We need 20,000 a year of the part that turns a pipette's lead nut at a fifth of its motor's speed. The nut has a plain seat 6 mm across and 4 mm long; measured up from the seat's lower end, the motor's PA6 pinion spans 0.3 to 3.7 mm on an axis 9.9 mm away, and has 11 teeth of module 0.3, 20° pressure angle and +0.35 profile shift. Bearings stand against both ends of the seat, their still outer rings and housings reaching from 7 to 11.8 mm diameter, and walls at the sides leave 17.6 mm across; the pinion brings up to 6.4 N mm and 6200 rpm, both ways, in PTFE grease, and tooth play may cost no more than 0.01 µL at a 3.5 mm piston that moves 0.5 mm per turn of the nut.

A fifth of the speed from 11 teeth means 55, and 0.3 x (11 + 55) / 2 gives exactly the 9.9 mm between the axes. The pinion's profile is shifted by +0.35, so I shift this one by -0.35, which keeps that distance. The tips then measure 16.9 mm and clear the side walls by more than 0.3 mm.

The teeth are 0.06 mm thinner than nominal, so they cannot jam. At the piston that play is 0.06 / (π x 16.5) x 0.5 x 9.62 = 0.006 µL.

Tooth force is 6.4 / 1.65 = 3.9 N, little for a face 3 mm wide. Moulded acetal carries it and runs well against PA6.

The bore is 5.92 mm, a press of 0.08 mm on the nut. A hub 6.9 mm across stands 0.5 mm below the teeth, flush with the seat's end. It can touch only the bearing's turning inner ring and holds the gear's face off the still parts. The same 0.5 mm remains above.

CAD program (FreeCAD, mm):

```python
"""Gear. Its hub is pressed flush with the lower end of the nut's seat, which lies at Z = -0.5; the teeth start at Z = 0."""

import math
import FreeCAD as App
import Part
from FreeCAD import Vector

MODULE = 0.3
GEAR_TEETH = 55
SHIFT = 0.35
BACKLASH = 0.06
FACE = 3
NUT_D = 6
NUT_MIDDLE = 4


def polar(r, degrees):
    return Vector(r * math.cos(math.radians(degrees)), r * math.sin(math.radians(degrees)), 0)


def teeth(count, shift, backlash):
    """An involute wheel's outline, 20 degrees pressure angle."""
    pressure, pitch = math.radians(20), MODULE * count / 2
    base, root, tip = pitch * math.cos(pressure), pitch - MODULE * (1.25 - shift), pitch + MODULE * (1 + shift)
    thick = MODULE * (math.pi / 2 + 2 * shift * math.tan(pressure)) - backlash
    rolled = [math.acos(base / tip) * k / 4 for k in range(1, 5)]
    half = lambda a: math.degrees(thick / 2 / pitch + math.tan(pressure) - pressure - math.tan(a) + a)
    flank = [(root, half(0)), *((base / math.cos(a), half(a)) for a in rolled)]
    points = [polar(r, 360 * k / count + s * a) for k in range(count) for s in (-1, 1) for r, a in flank[::-s]]
    return Part.Face(Part.makePolygon(points + points[:1]))


hub = (FACE - NUT_MIDDLE) / 2
part = teeth(GEAR_TEETH, -SHIFT, BACKLASH).extrude(Vector(0, 0, FACE))
part = part.fuse(Part.makeCylinder((NUT_D + 0.9) / 2, -hub, Vector(0, 0, hub)))
part = part.cut(Part.makeCylinder((NUT_D - 0.08) / 2, FACE - hub, Vector(0, 0, hub)))

result = part.removeSplitter()
Part.show(result)
```
